The tool end of a robot arm shows its state by a band of light that people must see from all sides. Design the band's outer cover, which also has to keep splashes and dust out.

Lamps sit inside a round wall of 70 mm outside diameter. They shine out through eight windows, each 8 mm wide and 5 mm high. The cover goes round that wall, in a gap between two metal faces. The gap is exactly 6 mm, because the metal parts meet inside it. On one side is the flat face of an 81 mm rim, 79 mm across inside its 1 mm chamfer, on the other a shoulder 74 mm across. Both faces are pulled together by screws during assembly.

No load except knocks. Some spatter. 600 a year.

If the cover is soft, it can be its own gasket. It is injection moulded in translucent TPU, which spreads the light of eight windows into a band and survives knocks.

The ring is 6.9 mm high when free. The metal faces close to 6 mm and squeeze it by 0.9 mm, about 13%, so both edges seal without glue or an extra O-ring. The squeeze can't be overdone, as the metal meets first.

Its bore is 70.3 to 70.5 mm, which slips over the 70 mm wall. Outside it tapers from 78.5 mm at the rim to 74.6 mm at the shoulder, joining the two diameters. The wall is thus 4 mm at one end and about 2 mm at the other. The taper also helps it out of the mould.

The part in build123d (millimetres):

```python
"""Light ring. Soft and translucent: squeezed between rim and shoulder, it also seals the windows."""

from math import radians, sin, tan
from build123d import *

TOOL_D = 74
TOOL_POSTS = 70
LIGHT_HIGH = 6.9


def contour(corners):
    """A closed outline as lines (two points) and arcs (three). A corner's third number is its chamfer or, if negative, its radius."""
    pieces = []
    for before, here, after in zip(corners[-1:] + corners[:-1], corners, corners[1:] + corners[:1]):
        p, size = Vector(here[:2]), here[2] if len(here) > 2 else 0
        a, b = (Vector(before[:2]) - p).normalized(), (Vector(after[:2]) - p).normalized()
        half = radians(a.get_angle(b) / 2)
        if size < 0:
            pieces.append([p - a * size / tan(half), p - (a + b).normalized() * size * (1 / sin(half) - 1), p - b * size / tan(half)])
        else:
            pieces.append([p + a * size, p + b * size] if size else [p])
    return [run for one, two in zip(pieces, pieces[1:] + pieces[:1]) for run in (one, [one[-1], two[0]]) if (run[0] - run[-1]).length > 1e-6]


def outline(corners, plane=Plane.XY):
    with BuildSketch(plane, mode=Mode.PRIVATE) as sketch:
        with BuildLine():
            for run in contour(corners):
                Line(*run) if len(run) == 2 else ThreePointArc(*run)
        make_face()
    return sketch.sketch


def half_section(outside, inside=None):
    """Corners (radius, z) of a round piece, from its outside and its bore as (diameter, z), each with z rising."""
    inside = inside or [(0, outside[0][1]), (0, outside[-1][1])]
    return [(d / 2, *rest) for d, *rest in outside + inside[::-1]]


def turn(outside, inside=None, mode=Mode.ADD):
    revolve(outline(half_section(outside, inside), Plane.XZ), Axis.Z, mode=mode)


with BuildPart() as part:
    turn([(TOOL_D + 4.5, 0), (TOOL_D + 4.45, 1.2), (TOOL_D + 0.6, LIGHT_HIGH)], [(TOOL_POSTS + 0.5, 0), (TOOL_POSTS + 0.3, LIGHT_HIGH, 0.3)])

result = part.part
```
